- The fixed half of a quarter-turn cabinet lock: the lock's cam runs onto it and draws the door against its foam seal.
- Datums: the lock's spindle, seen from in front, and the cabinet's front face.
- The cam is 18 mm wide and reaches 28 mm from the spindle. Its front face is 40 mm behind the cabinet's front. It hangs down when open, and swings up through 90° to point left.
- The part is welded to an upright channel, 40 mm wide, whose near side is 30 mm left of the spindle. The channel's rear edges are 37 mm behind the front.
- Before locking, the door stands about 2 mm proud on its seal.
- The hanging cam must pass freely as the door opens.
- Force from the cam when shut: 200 N, towards the front.
- Dry indoor air; opened for service only. 20 a year.

As the cam swings up it must meet a slope first and then a flat. I cut both from one 3.04 mm DC01 plate and fold the slope, then tumble the piece to take off its burrs. It is welded in bare, and powder coated together with the cabinet: a coat put on before would spoil the weld and give off fumes.

- **Ramp:** 14 mm wide, 24 mm long, at 8°. It rises 3.3 mm, enough to catch a door standing 2 mm proud.
- **Flat:** it starts 2 mm above the spindle. The level cam overlaps it by 7 mm and rests there, so the seal cannot turn the lock back.
- **Place:** the ramp's near edge is 14 mm from the spindle, which clears the hanging cam by 5 mm.
- **Plate:** 56 x 30 mm. It bridges both edges of the channel and reaches 16 mm beyond to carry the ramp.
- **Thickness:** at the neck, when shut, 200 N x 6 mm / (14 x 3.04² / 6) = 56 MPa. Half the thickness would give four times that, about 220 MPa, which may bend DC01 for good.

The model, in CadQuery:

```python
"""Lock keeper. Bridges the mullion's back. The lock's cam climbs its ramp, and draws the door onto the seal.

Seen from in front, X points right, Y up and Z towards the viewer. The origin lies 21 mm left of the spindle,
2 mm above it and 40 mm behind the cabinet's front. The cam runs on the rear face, at Z = 0.
"""

import math
import cadquery as cq

THICK_SHEET = 3.04
CORNER_R = 4
MULLION_W = 40
KEEPER_H = 30
KEEPER_REACH = 36
KEEPER_NECK = 6
RAMP_W = 14
RAMP_L = 24
RAMP_ANGLE = 8


def keeper_section():
    half, slope = THICK_SHEET / 2, math.radians(RAMP_ANGLE)
    end_y, end_z = -RAMP_L * math.cos(slope), half + RAMP_L * math.sin(slope)
    dy, dz = half * math.sin(slope), half * math.cos(slope)
    return [
        (end_y - dy, end_z - dz),
        (-bend, 0),
        (KEEPER_NECK + KEEPER_H, 0),
        (KEEPER_NECK + KEEPER_H, THICK_SHEET),
        (bend, THICK_SHEET),
        (end_y + dy, end_z + dz),
    ]


# The bend's sharp corners lie this far either side of the middle line's corner
bend = THICK_SHEET / 2 * math.tan(math.radians(RAMP_ANGLE / 2))

ramp = (
    cq.Workplane("YZ")
    .polyline(keeper_section())
    .close()
    .extrude(RAMP_W / 2, both=True)
    .edges("|X")
    .edges(cq.selectors.NearestToPointSelector((0, bend, THICK_SHEET)))
    .fillet(THICK_SHEET)
    .edges("|X")
    .edges(cq.selectors.NearestToPointSelector((0, -bend, 0)))
    .fillet(2 * THICK_SHEET)
)

plate_w = MULLION_W / 2 + KEEPER_REACH
plate = (
    cq.Workplane("XY")
    .box(plate_w, KEEPER_H, THICK_SHEET, centered=False)
    .translate((RAMP_W / 2 - plate_w, KEEPER_NECK, 0))
)

result = ramp.union(plate).edges("|Z").edges(">Y").edges(">X").fillet(CORNER_R)
```
